A robot's balancer is a closed spring cylinder, and this part is its upper end wall. On one side is the barrel, 220 mm outside and 210.4 mm inside. On the other stands the hanger, a plate 40 mm thick and 184 mm wide across the middle, whose pivot shaft, up to 66 mm thick, crosses square to the plate 58 mm above the wall. The cylinder pulls with 12 to 20.4 kN as the arm moves. When it is fitted or changed, two M12 × 1.5 screws must be able to reach in past plate and shaft and hold the piston against 12 kN of spring force. Otherwise it stays shut against water. 400 a year.

The wall takes the pull from a plate across its middle out to a thin barrel. I turn it from a sawn disc of S355, which welds well to both.

The rim is 220 mm across and 16 mm thick, flush with the barrel. A 5 mm spigot, 209.9 mm across, centres the barrel with 0.5 mm of play and backs the weld. That makes 21 mm in all, enough thread for an M12 screw. Shared by two screws, 12 kN is about 70 MPa in each.

The two threaded holes lie opposite each other, 60 mm to the side of the shaft's line and 42 mm from the plate's middle. A screw then passes the shaft by 21 mm and the plate by 16 mm. In service, taper plugs close them.

CAD program (build123d, mm):

```python
"""Balancer head. The origin is on the pivot shaft's axis, which runs along y; z points down into the barrel, and the wall's outer face is at z = 58."""

import math
from collections import namedtuple
from build123d import *

PITCH = {3: 0.5, 4: 0.7, 5: 0.8, 6: 1, 8: 1.25, 10: 1.5, 12: 1.75, 16: 2, 20: 2.5, 24: 3}
Z = Vector(0, 0, 1)
SIDES = (1, -1)
Drilled = namedtuple("Drilled", "at along d depth tap tap_depth pitch ream sink", defaults=(0, 0, 0, False, 0))
Turned = namedtuple("Turned", "start outside inside threads edge", defaults=((), (), 0.8))


def tapped(at, along, size, depth, pitch=None):
    pitch = pitch or PITCH[size]
    return Drilled(Vector(at), along, round(size - pitch, 1), depth + 3 * pitch, size, depth, pitch)


def port(at, along, depth, threaded=14):
    """For a taper plug DIN 906 M12 x 1.5."""
    return tapped(at, along, 12, threaded, 1.5)._replace(depth=depth)


BARREL_D, BARREL_WALL, BARREL = 220, 5, (74, 728)
BARREL_BORE = BARREL_D - 2 * BARREL_WALL + 0.4  # honed
BALANCER_HEAD = Turned(58, [(BARREL_D, BARREL[0]), (BARREL_BORE - 0.5, BARREL[0] + 5)], edge=1.5)
JACKING_HOLES = [port((s * 60, s * 42, BALANCER_HEAD.start), Z, 28, 24) for s in SIDES]


def outline(points):
    """A face through corners (x, y, radius)."""
    spots, arcs = [Vector(x, y) for x, y, _ in points], []
    for k, (_, _, r) in enumerate(points):
        here = spots[k]
        back, ahead = (spots[k - 1] - here).normalized(), (spots[(k + 1) % len(spots)] - here).normalized()
        half = math.radians(back.get_angle(ahead)) / 2
        arcs.append((here + back * (r / math.tan(half)), here + (back + ahead).normalized() * (r / math.sin(half) - r), here + ahead * (r / math.tan(half))) if r else (here,))
    return joined(arcs)


def joined(arcs):
    edges = []
    for arc, following in zip(arcs, arcs[1:] + arcs[:1]):
        edges += [Edge.make_three_point_arc(*arc)] if len(arc) > 1 else []
        edges.append(Edge.make_line(arc[-1], following[0]))
    face = Face(Wire(edges))
    return face if face.normal_at().Z > 0 else -face


def spun(points):
    """A body of revolution about z through (radius, z) or (radius, z, corner radius)."""
    with BuildPart() as body:
        revolve(Plane.XZ * outline([(*p, 0)[:3] for p in points]), axis=Axis.Z)
    return body.part


def drill(holes):
    """Takes the drilled, reamed and tapped holes out of the part that is being built."""
    tools = []
    for hole in holes:
        r = hole.d / 2
        wide = (hole.tap or hole.d) / 2
        mouth = [(wide, hole.sink / 2 - wide), (hole.sink / 2, 0)] if hole.sink else [(wide, 0)]
        section = [(0, 0), (0, hole.depth + r / math.tan(math.radians(59))), (r, hole.depth), *([(r, hole.tap_depth), (wide, hole.tap_depth)] if hole.tap else []), *mouth]
        tools.append(Plane(hole.at, z_dir=hole.along) * spun(section))
    add(tools, mode=Mode.SUBTRACT)


def contour(start, rows, edge, inside=False):
    """The (radius, z) corners of a turned outside or bore. Each step that a tool reaches from an end is chamfered."""
    way = -1 if inside else 1
    sizes, points = [way * d / 2 for d, _ in rows], []
    for k, (z0, z1) in enumerate(zip([start, *(z for _, z in rows)], (z for _, z in rows))):
        for z, others, inward in ((z0, sizes[:k], 1), (z1, sizes[k + 1:], -1)):
            chamfered = not others or sizes[k] - max(others) > edge + 0.2
            points += [(way * (sizes[k] - edge), z), (way * sizes[k], z + inward * edge)][::inward] if chamfered else [(way * sizes[k], z)]
    return points


sizes = BALANCER_HEAD
holes = JACKING_HOLES

end = sizes.outside[-1][1]
bore = contour(sizes.start, sizes.inside, min(sizes.edge, 1), True) if sizes.inside else [(0, sizes.start), (0, end)]
with BuildPart() as piece:
    with BuildSketch(Plane.XZ):
        Polygon(*contour(sizes.start, sizes.outside, sizes.edge), *reversed(bore), align=None)
    revolve(axis=Axis.Z)
    if holes:
        drill(holes)

result = piece.part
```
